- Identifies a server heatsink by part number and serial code. The printed field needs 23 x 11 mm.
- Sits on the outer face of a nickel-plated aluminium plate, 18 mm high. Measured from the middle of the plate's top edge, the face is flat from 0.6 to 17.4 mm down.
- Lock notches, 3.5 mm wide, interrupt the plate's edges at 27 mm to either side of the middle; keep clear of them.
- Applied by hand after all soldering is done.
- Sees dry, filtered air and a plate at up to about 70 °C for the server's life.
- 100,000 a year.

A 26 x 12.5 mm rectangle leaves about 1.5 mm beside the printed field and 0.75 mm above and below it. It fits the 16.8 mm flat height with 4.3 mm to spare, so hand placement need not be exact. Its ends stay 12 mm from the lock notches.

The material is self-adhesive polyester film, 0.1 mm thick. It stands 70 °C, where paper would yellow with age. A steel-rule die cuts it, which is cheap tooling for so simple an outline. The corners have a 0.5 mm radius, because sharp ones lift first.

CAD program (CadQuery, mm):

```python
"""Label. The origin is the middle of its glued face, not of the plate's top edge; Z points away from the plate."""

import cadquery as cq

LABEL_X = 26
LABEL_Z = 12.5
LABEL_T = 0.1
LABEL_R = 0.5

result = (
    cq.Workplane("XY")
    .rect(LABEL_X, LABEL_Z)
    .extrude(LABEL_T)
    .edges("|Z")
    .fillet(LABEL_R)
)
```
